In our spring-closed motor brake, this part holds the coil and springs and pulls the armature back. Datum is its seat on the housing; angles start at horizontal.

- Housing: 80 mm bore for centring, 6 deep; M5 threads at radius 65, 22.5° + 90° steps. Free room: 148 across.
- Armature: ring, 78 to 144 across, 0.3 mm beyond a pole face at height 30.
- Coil: potted, 88.4 to 115.6 across, 21 high, 990 ampere-turns. Leads leave by the rim at 101°.
- Eight springs: 8 across, 24.5 free, 18.3 long when shut, at radius 65, 0° + 45° steps. Together they push 885 N when open.
- Four 9 mm spacers stand on the pole face at radius 65, 67.5° + 90° steps, held by M5 screws.
- A hub turns inside, up to 68 across.

Dry, up to 110 °C. 4,000 a year.

Low-carbon steel carries the flux, and heavy tube wastes less than bar, so it is turned from S235 tube. The pole face is ground and the body zinc plated.

A groove 22 mm deep, 88 to 116 across, takes the coil and leaves an 8 mm floor for the flux. The inner pole faces 1304 mm² of armature. At 1.6 T that alone pulls 1330 N, against 885 N of springs.

The outer pole runs to 144 mm and has room for all the holes on one circle. Spring pockets are 8.5 mm wide and 18 deep, which with the 0.3 gap gives the 18.3 mm length. Mounting screws sink into 10 mm counterbores, clear of the armature. The spacers' threads are 15 mm deep.

The 70 mm bore clears the hub. A 79.9 mm spigot centres the body, and a 5 mm hole leads the wires from groove to rim.

CAD program (build123d, mm):

```python
"""Magnet body."""

import math
from build123d import *

BREAK = 0.5  # lead-in on bores and spigots
M5_CLEAR = 5.5
PITCH = {3: 0.5, 4: 0.7, 5: 0.8, 6: 1.0}
SHOULDER_D = 80
BRAKE_D = 144
BRAKE_BORE = 70
BRAKE_L = 30
BRAKE_SPIGOT = 3
GROOVE_ID, GROOVE_OD, GROOVE_DEPTH = 88, 116, 22
BRAKE_R, MOUNT_ANGLE, SPACER_ANGLE = 65, 22.5, 67.5
MOUNT_SINK_D, MOUNT_SINK, SPACER_TAP = 9.5, 10, 15
LEAD_ANGLE, LEAD_AT, LEAD_HOLE = 101, 12, 5
SPRINGS = 8
SPRING_POCKET_D, SPRING_POCKET = 8.5, 18
SPIGOT_PLAY = 0.1
DOWN = (Align.CENTER, Align.CENTER, Align.MAX)


def tan(angle):
    return math.tan(math.radians(angle))


def polar(r, angle):
    return r * math.cos(math.radians(angle)), r * math.sin(math.radians(angle))


def rounded_corner(before, point, after):
    """Where the arc that rounds a corner (x, y, radius) starts, has its middle and ends; a plain corner stays one point."""
    corner = Vector(point[:2])
    if len(point) < 3:
        return [corner]
    a, b = ((Vector(p[:2]) - corner).normalized() for p in (before, after))
    half = math.acos(a.dot(b)) / 2
    reach, depth = point[2] / math.tan(half), point[2] / math.sin(half) - point[2]
    return [corner + a * reach, corner + (a + b).normalized() * depth, corner + b * reach]


def outline(points, plane=Plane.XY):
    """A closed sketch through (x, y) or (x, y, corner radius)."""
    corners = [rounded_corner(points[k - 1], p, points[(k + 1) % len(points)]) for k, p in enumerate(points)]
    with BuildSketch(plane) as sketch:
        with BuildLine():
            for last, corner in zip(corners[-1:] + corners, corners):
                if (corner[0] - last[-1]).length > 1e-6:
                    Line(last[-1], corner[0])
                if len(corner) == 3:
                    ThreePointArc(*corner)
        make_face()
    return sketch.sketch


def section(points):
    """Half an axial section through (radius, z), to be revolved."""
    return outline(points, Plane.XZ)


def tap_drill_depth(size, depth):
    return depth + 3 * PITCH[size]


def tapped_hole(size, depth):
    """A blind metric thread that runs down from z = 0, with its mouth and the drill's point."""
    core, deep = (size - PITCH[size]) / 2, tap_drill_depth(size, depth)
    with BuildPart() as hole:
        revolve(section([(0, 0), (size / 2 + 0.2, 0), (size / 2, -0.2), (size / 2, -depth), (core, -depth), (core, -deep), (0, -deep - core / tan(70))]), Axis.Z)
    return hole.part


rim, bore, spigot = BRAKE_D / 2, BRAKE_BORE / 2, (SHOULDER_D - SPIGOT_PLAY) / 2
with BuildPart() as part:
    revolve(section([
        (bore, -BRAKE_SPIGOT), (spigot - BREAK, -BRAKE_SPIGOT), (spigot, BREAK - BRAKE_SPIGOT), (spigot, 0), (rim - BREAK, 0), (rim, BREAK),
        (rim, BRAKE_L - BREAK), (rim - BREAK, BRAKE_L), (GROOVE_OD / 2, BRAKE_L), (GROOVE_OD / 2, BRAKE_L - GROOVE_DEPTH),
        (GROOVE_ID / 2, BRAKE_L - GROOVE_DEPTH), (GROOVE_ID / 2, BRAKE_L), (bore + BREAK, BRAKE_L), (bore, BRAKE_L - BREAK),
    ]), Axis.Z)
    with Locations((0, 0, BRAKE_L)):
        with PolarLocations(BRAKE_R, SPRINGS):
            Cylinder(SPRING_POCKET_D / 2, SPRING_POCKET, align=DOWN, mode=Mode.SUBTRACT)
        with PolarLocations(BRAKE_R, 4, MOUNT_ANGLE):
            CounterBoreHole(M5_CLEAR / 2, MOUNT_SINK_D / 2, MOUNT_SINK)
        with PolarLocations(BRAKE_R, 4, SPACER_ANGLE):
            add(tapped_hole(5, SPACER_TAP), mode=Mode.SUBTRACT)
    # Way for the coil's leads, from the groove to the rim
    with Locations(Plane(origin=(*polar(rim, LEAD_ANGLE), LEAD_AT), z_dir=(*polar(1, LEAD_ANGLE), 0))):
        Cylinder(LEAD_HOLE / 2, rim - GROOVE_OD / 2 + 1, align=DOWN, mode=Mode.SUBTRACT)

result = part.part
```
